In a breaker's closing linkage, two links push against a rocking member 8 mm thick, and this piece joins them: fixed in the member's 8 mm hole, it is the pivot on which the links turn. Measured to both sides from the member's middle, each link is 3 mm thick and lies from 4.5 to 7.5 mm with an 8 mm hole, a light return spring of 0.9 mm wire hooks on at 13.5 mm, and moving levers begin at 20 mm. The links must be kept from drifting outward and the spring loops from wandering; together the links push with up to 1.8 kN during a short circuit, and 20,000 are needed a year.

Each link presses 900 N on 8 x 3 mm, about 38 MPa, while it turns. I want a hard, ground surface for that, so the pin is 16MnCr5, cold headed, grooved, case-hardened and ground.

It has no shoulders. The middle 8 mm is 8.03 mm in diameter and presses into the member; the rest is 7.94 mm and runs in the links. The smaller end passes the member's hole freely before the press fit begins.

Grooves of 6 mm diameter, just outside the links, take retaining clips with 0.2 mm of side play. Two wider necks at 13.5 mm hold the spring loops in place.

Bending is small because the links sit close to the member: 900 N x 2 mm on an 8 mm pin gives 36 MPa. At 36 mm long, it ends 2 mm short of the levers on each side.

The part in build123d (millimetres):

```python
"""Toggle spindle."""

from build123d import *

RUN = 0.06  # a running pin is so much under its hole
TIGHT = 0.03  # a pressed pin is so much over it; holes for bought dowels are reamed so much under
PLAY = 0.2  # side play between levers
ROOT = 0.5
TRIP_T = 8
UPPER_X = 4.5
LINK_T = 3
RESET_X = 13.5
LEVER_X = 20
PIN_D = 8


def profile(*corners):
    """A polygon through (u, v) or, with a rounded corner, (u, v, radius)."""
    points = [c[:2] for c in corners]
    turn = sum(a[0] * b[1] - a[1] * b[0] for a, b in zip(points, points[1:] + points[:1]))
    with BuildSketch() as sketch:
        Polygon(*(points if turn > 0 else points[::-1]), align=None)
        for u, v, radius in (c for c in corners if len(c) == 3):
            fillet(sketch.vertices().sort_by_distance((u, v, 0))[0], radius)
    return sketch.sketch


def stepped(start, *steps, bore=0, edge=0.3, roots=()):
    """Half the section of a round piece about z: from start, each step is (diameter, z where it ends); both ends are chamfered, and the shoulders at roots are rounded."""
    corners, z = [], start
    for diameter, end in steps:
        corners += [(diameter / 2, z), (diameter / 2, end)]
        z = end
    for at in roots:
        inner = min(corner for corner in corners if corner[1] == at)
        corners[corners.index(inner)] = (*inner, ROOT)
    if edge:
        corners = [(corners[0][0] - edge, start), (corners[0][0], start + edge), *corners[1:-1], (corners[-1][0], z - edge), (corners[-1][0] - edge, z)]
    return Plane.XZ * profile((bore / 2, start), *corners, (bore / 2, z))


def grooved(diameter, end, *grooves):
    """The steps of a pin up to end, with grooves (diameter, from, wide) in rising order."""
    return [step for floor, at, wide in grooves for step in ((diameter, at), (floor, at + wide))] + [(diameter, end)]


clip, end = UPPER_X + LINK_T + PLAY, LEVER_X - 2
with BuildPart() as pin:
    revolve(stepped(-end, *grooved(PIN_D - RUN, -TRIP_T / 2, (6, -RESET_X - 1, 2), (6, -clip - 0.75, 0.75)), (PIN_D + TIGHT, TRIP_T / 2),
                    *grooved(PIN_D - RUN, end, (6, clip, 0.75), (6, RESET_X - 1, 2))), Axis.Z)

result = pin.part
```
